Design the sliding axle for a pair of belt wheels on a paddy robot. The wheel hub turns on it in two plastic bushes of 10 mm bore, with a rubber lip seal for a 10 mm shaft at each end, all in muddy water. Two side plates stand with their facing sides 116 mm apart; one is 5 mm thick, the other 3 mm. Both have slots 8.4 mm high, along which the axle must slide 20 mm in all, 15 mm outward as the belt grows and 5 mm back to open it. Outside each plate a spring-loaded block with a 5.5 mm hole has to be fixed to the axle and kept 0.3 mm clear of the plate. Each spring pushes with up to 157 N, 8 mm outside its plate. The yearly need is 20.

Seal lips and bushes want a hard, smooth surface that doesn't rust, so the axle is turned from stainless 420, hardened to about 50 HRC, ground and passivated.

The middle is 9.95 mm in diameter, for free running in the 10 mm bushes. The ends step down to 8 mm, which leaves 0.4 mm of play in the slots. The steps stand 0.3 mm inside each plate, so the plates locate the axle sideways without gripping it.

The ends reach 0.6 mm beyond the outer faces, for 125.2 mm overall. A block screwed hard against an end slides with the axle. If the ends reached only 0.3 mm, it would have its clearance only while the axle stands midway: when the axle drifts 0.3 mm sideways onto one step, the block at the other end would touch its plate. With 0.6 mm, at least 0.3 mm is always left. Each end has an M5 thread 16 mm deep for that screw.

The weakest place is the step at the thicker plate. The second 0.3 mm at the ends moves the springs out as well, to 8.3 mm from the plates with the axle midway: 157 N × 13.6 mm = 2.1 N m on an 8 mm section with a 5 mm hole gives about 50 MPa. Chamfers of 0.4 mm lead the seals and bushes on.

CAD program (FreeCAD, mm):

```python
"""Tension axle."""

import FreeCAD as App
import Part
from FreeCAD import Vector

SLIP = 0.05  # comes off a pilot or a running shaft
LEAD = 0.4  # lead-in chamfer
FRAME_W, INNER_T, OUTER_T = 116, 5, 3
BLOCK_PLAY = 0.3
AXLE_D, AXLE_TAP_L, AXLE_END_D = 10, 16, 8


def round_bar(d, bottom, top):
    """A round bar along z with a lead-in chamfer at each end."""
    bar = Part.makeCylinder(d / 2, top - bottom, Vector(0, 0, bottom))
    return bar.makeChamfer(LEAD, [e for e in bar.Edges if isinstance(e.Curve, Part.Circle)])


AXLE_ENDS = (-INNER_T - 2 * BLOCK_PLAY, FRAME_W + OUTER_T + 2 * BLOCK_PLAY)  # the axle's drift onto a step takes one play, the other stays at the block


def make_tension_axle():
    """Its ends slide in the slots of the plates and carry the tension blocks."""
    bottom, top = AXLE_ENDS
    axle = round_bar(AXLE_END_D, bottom, top)
    axle = axle.fuse(round_bar(AXLE_D - SLIP, BLOCK_PLAY, FRAME_W - BLOCK_PLAY))
    holes = [Part.makeCylinder(5 / 2, AXLE_TAP_L, Vector(0, 0, z)) for z in (bottom, top - AXLE_TAP_L)]
    return axle.cut(holes).removeSplitter()


result = make_tension_axle()
Part.show(result)
```
